- Sits inside a castor wheel, between the inner rings of its two ball bearings.
- The bearings are 6204 (20 x 47 x 14 mm). Their outer rings rest on a shoulder in the hub that is 12 mm wide and 41 mm in bore.
- The axle is 19.97 mm in diameter. Its M16 nut clamps the inner rings; allow 20 kN.
- The inner rings are about 28.6 mm across at their faces. The wheel turns and this part doesn't.
- Twenty-four a year.

When the axle nut is tightened, the clamp has to pass from one inner ring to the other without pushing the balls sideways. So the spacer is exactly as long as the hub's shoulder is wide, 12 mm.

The outside is 27 mm, just under the inner rings' 28.6, so it touches only the rings that stand still and clears the turning hub by 7 mm all round. The bore is 20.2 mm, which slides over the axle. With 0.5 mm chamfers on every edge, the end faces keep 178 mm². The inner rings have 1 mm corners at their bores, so they touch only from 22 to 26 mm across, which is 151 mm², and 20 kN presses there with 133 MPa.

That is easy for free-cutting steel, which I turn and part off from bar and then blacken. Facing both ends parallel matters more than either diameter.

CAD program (build123d, mm):

```python
"""Hub spacer."""

from build123d import *

WHEEL_W = 46
WHEEL_DISH = 3
AXLE_D = 20
B6204 = (20, 47, 14)
HUB_SEAT = WHEEL_W / 2 - WHEEL_DISH - B6204[2]


def sketch(points, radius=0, corners=None):
    """A polygon; radius rounds the numbered corners, or all of them."""
    with BuildSketch() as outline:
        with BuildLine():
            Polyline(*points, close=True)
        make_face()
        if radius:
            fillet([outline.vertices().sort_by_distance((*points[k], 0))[0] for k in corners or range(len(points))], radius)
    return outline.sketch


def turned(outside, inside=((0, None),), start=0, lead=0.5):
    """Half the section of a turned piece, from (diameter, end) steps outside and inside; each outer corner has a lead-in chamfer."""

    def steps(rows):
        ends = [outside[-1][1] if end is None else end for _, end in rows]
        return [Vector(d / 2, z) for (d, _), a, b in zip(rows, [start, *ends], ends) for z in (a, b)]

    ring, points = steps(outside) + steps(inside)[::-1], []
    for before, corner, after in zip(ring[-1:] + ring, ring, ring[1:] + ring[:1]):
        a, b = corner - before, after - corner
        if corner.X and a.cross(b).Z > 0 and min(a.length, b.length) > 2.5 * lead:
            points += [corner - a.normalized() * lead, corner + b.normalized() * lead]
        else:
            points.append(corner)
    return Plane.XZ * sketch([(p.X, p.Y) for p in points])


length = 2 * HUB_SEAT

with BuildPart() as spacer:
    revolve(turned([(27, length)], [(AXLE_D + 0.2, None)]), Axis.Z)

result = spacer.part
```
